- Holds the driven end of a ball screw on a rail's end; thrust 1,450 N either way.
- Datum: rail end face x = 0, positive toward the motor; machine plate z = 0; centreline y = 0. Screw axis z = 20.
- Bearing pair 22 outside, 14 wide, from x = 6.5, clamped by a ring with four M2.5 on a 27 circle at 45°. Shaft seal 18 × 3 ahead of it.
- The slider's nose, 22 across, is at x = 0.9 when the slider meets the stops, and comes to x = 3.2 once they have given 2.3. Two 8 mm rubber stops stand at x = 3.2, (±14.6, 14.5); stems 3.9 × 2.9.
- Rail: M3 × 10 at (±20, 6.5) and (±13, 3.9); 2.5 dowels, 3.5 proud, at (±16.8, 3.6), with 0.1 play.
- Motor mount: M4 at (±20, 6.5) and (±20, 33.5).
- M3 at x = 4.5: cover at y = ±7.5 on z = 37.5; sensor channel at z = 20 on y = −24.3.
- Spare M3 for accessories: at x = 10 and 18.5, z = 25, on y = ±24.3.
- 1,500 yearly.

Thrust, seal, stops and two sets of screws meet in a short block. It is milled from 6061-T6, with the bearing and seal seats cut in one set-up so that they share an axis.

The bearings rest on a shoulder 2 wide and 3.3 thick. A recess 3.2 deep lets the slider's nose in and seats the stops. The length of 22 covers the bearings and leaves 1.5 mm of seat for the clamping ring's spigot.

The rail screws sit low, so the underside is cut away behind an ear 4.5 thick. The outer two are laid sideways into notches 13.5 long, and their 2.5 mm key passes through the lower M4 threads. The inner two are driven from under the block.

Thrust acts 19 mm above the lower edge and the screws hold at 5.5 and 2.9, so the outer ones carry 1,960 N each at 1,450 N. That is the joint's limit, and they must be tightened above it.

The part in build123d (millimetres):

```python
"""Bearing housing."""

from functools import cache
from math import pi, radians, sin, tan
from build123d import *

PITCH = {2: 0.4, 2.5: 0.45, 3: 0.5, 4: 0.7}
CLEAR = {2: 2.4, 2.5: 2.9, 3: 3.4, 4: 4.5}
DRILL_POINT = 140
REAM_STOCK, REAM_SHORT = 0.2, 0.5  # on the diameter, and from the drilled depth
LEAD_IN = 0.5
RAIL_L = 230
RAIL_W = 48.6
AXIS_Z = 20
OUTER_SCREW, INNER_SCREW = (20, 6.5), (13, 3.9)  # y, z of the M3 in the rail's ends; the inner pair is at the motor end only
DOWEL_D, DOWEL_L, DOWEL_IN, DOWEL_PLAY = 2.5, 8, 4.5, 0.1  # pressed into the rail's ends; they place each support, and leave it the room to centre on the nut's axis
NEAR_DOWEL = (16.8, 3.6)
BREAK = 0.3  # lead-in of small holes and short pilots
STROKE_LIMIT = 130
BODY_L = 48
CAP_L = 10.4
PLATE_T = 0.8
LUBE_T = 6
SEAL_L = 8.1
PLATE_AT = BODY_L / 2 + CAP_L
LUBE_AT = PLATE_AT + PLATE_T
SEAL_AT = LUBE_AT + LUBE_T
SUPPORT_Z, SUPPORT_TOP, CORNER = 1, 37.5, 1
HOUSING_L, HOUSING_EAR, HOUSING_LUG = 22, 4.5, 4
BELLY_W, BELLY_Z, NOTCH_Z, NOTCH_R, KEY_WAY_W = 27, 7, 12, 3.5, 32
NOTCH_L = HOUSING_L - HOUSING_EAR - HOUSING_LUG
FIXED_BEARING = (8, 22, 7)  # matched 708A pair, face to face: the retainer closes the outer rings to their preload
SHAFT_SEAL = (12, 18, 3)  # G 12x18x3
BEARING_AT = 6.5
FIXING_X, FIXING_TAP = 4.5, 6.6  # M3 for the cover and the sensor rail, from the rail's ends
SPARE_HOUSING = [(10, 25), (18.5, 25)]
SPARE_TAP = 5
STOPPER_Y = 14.6
STOPPER_Z = 14.5
STEM_D = 3.5
STEM_L = 3.5
BUFFER = 2.3  # what the stoppers can give before a seal's nose meets anything
FAR_STOP = SEAL_AT + SEAL_L + BUFFER  # the slider's middle when it meets the far stoppers
NOSE_ROOM_D, STOPPER_ROOM = 22.5, 9.4  # the recess in the housing that takes the seal's nose and the near stoppers
NOSE_ROOM_L = STROKE_LIMIT + 2 * FAR_STOP - RAIL_L
RETAINER_PCD = 27
RETAINER_TAP = 6.5
BRACKET_HOLES, BRACKET_TAP = (2 * OUTER_SCREW[0], 2 * (AXIS_Z - OUTER_SCREW[1])), 7.2
COVER_HOLE_Y = 7.5


def outline(points):
    """A face through corners (u, v), or (u, v, radius) where a corner is rounded."""
    face = Face(Wire.make_polygon([(p[0], p[1], 0) for p in points]))
    for u, v, radius in (p for p in points if len(p) == 3):
        face = face.fillet_2d(radius, [face.vertices().sort_by_distance((u, v, 0))[0]])
    return face if face.normal_at().Z > 0 else -face


def both_sides(half):
    """The corners of a section that is symmetric about u = 0, from those of its right half."""
    return half + [(-p[0], *p[1:]) for p in reversed(half)]


def facing(point, way):
    """A place at point whose z axis points along way."""
    return Plane(point, z_dir=way).location


def turned(profile):
    """A solid of revolution about z from corners (radius, z)."""
    with BuildPart() as part:
        with BuildSketch(Plane.XZ):
            add(outline(profile))
        revolve(axis=Axis.Z)
    return part.part


def drill_depth(d, depth):
    """How deep the core hole of a blind thread goes at its full diameter."""
    return depth + 2 * PITCH[d]


@cache
def tapped_hole(d, depth, drilled=None):
    """What drill and tap take out below z = 0."""
    core, end = (d - PITCH[d]) / 2, drilled or drill_depth(d, depth)
    return turned([(0, 0), (d / 2, 0), (d / 2, -depth), (core, -depth), (core, -end), (0, -end - core / tan(radians(DRILL_POINT / 2)))])


@cache
def seat(d, depth, edge=LEAD_IN):
    """A bore below z = 0 with its lead-in."""
    return turned([(0, 0), (d / 2 + edge, 0), (d / 2, -edge), (d / 2, -depth), (0, -depth)])


def ream_depth(depth):
    """How deep the hole for a pin that goes in by depth is drilled."""
    return depth + 1


@cache
def pin_hole(d, depth):
    """What drill and reamer take out below z = 0 for a pin that goes in by depth."""
    core, end = (d - REAM_STOCK) / 2, ream_depth(depth)
    return turned([(0, 0), (d / 2 + BREAK, 0), (d / 2, -BREAK), (d / 2, REAM_SHORT - end), (core, REAM_SHORT - end), (core, -end),
                   (0, -end - core / tan(radians(DRILL_POINT / 2)))])


def square(across, high):
    """Four (y, z) about the screw's axis."""
    return [(sy * across / 2, AXIS_Z + sz * high / 2) for sy in (-1, 1) for sz in (-1, 1)]


def bolt_circle(d):
    return square(d * sin(pi / 4), d * sin(pi / 4))


def pair(y, z):
    return [(-y, z), (y, z)]


def along_x(x):
    """Lays a turned piece on the screw's axis: its z along x, its x along y."""
    return Plane((x, 0, AXIS_Z), x_dir=(0, 1, 0), z_dir=(1, 0, 0)).location


def chamfered_box(width, low, high):
    half = width / 2
    return both_sides([(half - CORNER, low), (half, low + CORNER), (half, high - CORNER), (half - CORNER, high)])


def support_threads(x, spare):
    """Places of the M3 for cover and sensor rail at x, and of the spare ones at (x, z)."""
    sides = lambda x, z: [facing((x, side * RAIL_W / 2, z), (0, side, 0)) for side in (-1, 1)]
    return [Pos(x, y, z) for y, z in pair(COVER_HOLE_Y, SUPPORT_TOP)] + sides(x, AXIS_Z), [place for x, z in spare for place in sides(x, z)]


def nose_room():
    """(y, z): a round for the seal's nose, with a lobe out to each stopper."""
    with BuildSketch() as room:
        with Locations((0, AXIS_Z)):
            Circle(NOSE_ROOM_D / 2)
        for y, z in pair(STOPPER_Y, STOPPER_Z):
            SlotCenterPoint((y / 2, (z + AXIS_Z) / 2), (y, z), STOPPER_ROOM)
    return room.face()


fixing, spare = support_threads(FIXING_X, SPARE_HOUSING)
with BuildPart() as housing:
    with BuildSketch(Plane.YZ):
        add(outline(chamfered_box(RAIL_W, SUPPORT_Z, SUPPORT_TOP)))
    extrude(amount=HOUSING_L)
    # The underside is cut away for the rail screws and their key
    with BuildSketch():
        with Locations((HOUSING_EAR, 0)):
            Rectangle(NOTCH_L, RAIL_W, align=(Align.MIN, Align.CENTER))
            Rectangle(HOUSING_L, KEY_WAY_W, align=(Align.MIN, Align.CENTER))
    extrude(amount=BELLY_Z, mode=Mode.SUBTRACT)
    with BuildSketch():
        with Locations((HOUSING_EAR + NOTCH_L / 2, 0)), GridLocations(0, BELLY_W + RAIL_W, 1, 2):
            RectangleRounded(NOTCH_L, RAIL_W, NOTCH_R)
    extrude(amount=NOTCH_Z, mode=Mode.SUBTRACT)
    with Locations(*[facing((0, y, z), (1, 0, 0)) for y, z in pair(*OUTER_SCREW) + pair(*INNER_SCREW)]):
        Hole(CLEAR[3] / 2, HOUSING_EAR)
    with Locations(*[facing((0, y, z), (-1, 0, 0)) for y, z in pair(*NEAR_DOWEL)]):
        add(pin_hole(DOWEL_D + DOWEL_PLAY, DOWEL_L - DOWEL_IN), mode=Mode.SUBTRACT)
    with Locations(along_x(HOUSING_L)):
        add(seat(FIXED_BEARING[1], HOUSING_L - BEARING_AT, BREAK), mode=Mode.SUBTRACT)
    extrude(Plane.YZ * nose_room(), NOSE_ROOM_L, dir=(1, 0, 0), mode=Mode.SUBTRACT)
    with Locations(facing((NOSE_ROOM_L, 0, AXIS_Z), (-1, 0, 0))):
        add(seat(SHAFT_SEAL[1], BEARING_AT - NOSE_ROOM_L), mode=Mode.SUBTRACT)
    with Locations(*[facing((NOSE_ROOM_L, y, z), (-1, 0, 0)) for y, z in pair(STOPPER_Y, STOPPER_Z)]):
        add(seat(STEM_D, STEM_L), mode=Mode.SUBTRACT)
    with Locations(*[facing((HOUSING_L, y, z), (1, 0, 0)) for y, z in bolt_circle(RETAINER_PCD)]):
        add(tapped_hole(2.5, RETAINER_TAP), mode=Mode.SUBTRACT)
    with Locations(*[facing((HOUSING_L, y, z), (1, 0, 0)) for y, z in square(*BRACKET_HOLES)]):
        add(tapped_hole(4, BRACKET_TAP), mode=Mode.SUBTRACT)
    with Locations(*fixing):
        add(tapped_hole(3, FIXING_TAP), mode=Mode.SUBTRACT)
    with Locations(*spare):
        add(tapped_hole(3, SPARE_TAP), mode=Mode.SUBTRACT)

result = housing.part
```
